- End rib of a detachable aircraft wing. It holds the wing's tubes, its electrical plug and the latch's tongue in line with the fuselage. 300 a year.
- Datum: nose of the chord line inside the skins; chord 354.5 mm, section 11.5 % thick with 3 % camber.
- Glued into it (distance aft, height): latch tongue 14 × 3.04 mm at 74.6, 2.5; main sleeve 27 mm at 129.6, 8.5; spar tube 14 mm at 171.6, 4; the plug seat's spigot, 43 × 16.5 mm, at 208.6, 8; rear sleeve 14 mm at 249.6, 6.5.
- Both skins are glued to its edge. A foam core lies behind it, and a fixed fairing meets its outer face.
- Load: up to 130 N of lift from the wing, and the latch's pull.

Five things must sit in exact relation, all in one plane. A laser-cut plate does that in one pass, so I choose 3 mm birch plywood. It bonds to carbon, nylon and ABS.

Round holes are 0.25 mm larger than their tubes, and the rectangles 0.2 mm larger than their parts. That leaves room for glue while a jig holds the alignment.

The outline follows the skins' inside, less a 0.05 mm glue line, and stops at 97 % of the chord, before the section becomes a splinter. I add no lightening holes. The openings already leave only 8 mm between spar and plug, and 3.6 mm below the rear sleeve.

The plate is symmetric through its thickness, so one piece turned over serves the other wing.

CAD program (CadQuery, mm):

```python
"""Root rib, drawn with x aft and y up. The origin lies on the chord line, 39.6 mm aft of its nose, halfway through the plate."""

import math
import cadquery as cq

PLY = 3
TAB_PLAY = 0.2
BOND = 0.05
FIT = 0.25
ROOT_X, TIP_X = 125, 1140
ROOT_LE, ROOT_TE, TIP_LE, TIP_TE = -40, 315, 98, 273
WING_FOIL = (0.115, 0.03)  # thickness and camber inside the skin
CORE_END = 0.97
MAIN_TUBE, REAR_TUBE, SPAR_TUBE = (90, 8.5, 27), (210, 6.5, 14), (132, 4, 14)  # y, z, outside diameter
PLUG_Y = 169
PLUG_Z = 8
PLUG_SPIGOT = (43, 16.5, 2.8)
LATCH_Y = 35
TONGUE_Z = 1
TONGUE_T = 3.04
TONGUE_W = 14


def foil_z(le, te, y, side, foil):
    """Height of a four-digit NACA section's upper (1) or lower (-1) side."""
    u = (y - le) / (te - le)
    half = 5 * foil[0] * (0.2969 * math.sqrt(u) - 0.126 * u - 0.3516 * u ** 2 + 0.2843 * u ** 3 - 0.1036 * u ** 4)
    camber = foil[1] * (1 - ((u - 0.4) / (0.4 if u < 0.4 else 0.6)) ** 2)
    return (camber + side * half) * (te - le)


def foil_side(le, te, side, out, foil, end=1):
    """Points along one side of the section, moved outward by out, back to that share of the chord."""
    point = lambda u: cq.Vector(le + u * (te - le), foil_z(le, te, le + u * (te - le), side, foil))
    points = [cq.Vector(le - out, 0)]
    for u in (end * (k / 16) ** 2 for k in range(1, 17)):
        way = (point(u + 1e-6) - point(u)).normalized()
        normal = cq.Vector(-way.y, way.x) if u < end else cq.Vector(0, 1)
        points.append(point(u) + normal * (side * out))
    return points


def wing_plan(x):
    share = (x - ROOT_X) / (TIP_X - ROOT_X)
    return ROOT_LE + share * (TIP_LE - ROOT_LE), ROOT_TE + share * (TIP_TE - ROOT_TE)


TUBES = (MAIN_TUBE, REAR_TUBE, SPAR_TUBE)

x = ROOT_X + PLY
le, te = wing_plan(x)
upper = foil_side(le, te, 1, -BOND, WING_FOIL, CORE_END)
lower = foil_side(le, te, -1, -BOND, WING_FOIL, CORE_END)

rib = (
    cq.Workplane("XY", origin=(0, 0, -PLY / 2))
    .spline(upper, parameters=list(range(len(upper))))
    .lineTo(lower[-1].x, lower[-1].y)
    .spline(lower[::-1], parameters=list(range(len(lower))))
    .close()
    .extrude(PLY)
)
for y, z, d in TUBES:
    rib = rib.moveTo(y, z).circle((d + FIT) / 2).cutThruAll()

rib = (
    rib.moveTo(PLUG_Y, PLUG_Z)
    .rect(PLUG_SPIGOT[0] + TAB_PLAY, PLUG_SPIGOT[1] + TAB_PLAY)
    .cutThruAll()
    .moveTo(LATCH_Y, TONGUE_Z + TONGUE_T / 2)
    .rect(TONGUE_W + TAB_PLAY, TONGUE_T + TAB_PLAY)
    .cutThruAll()
)

result = rib
```
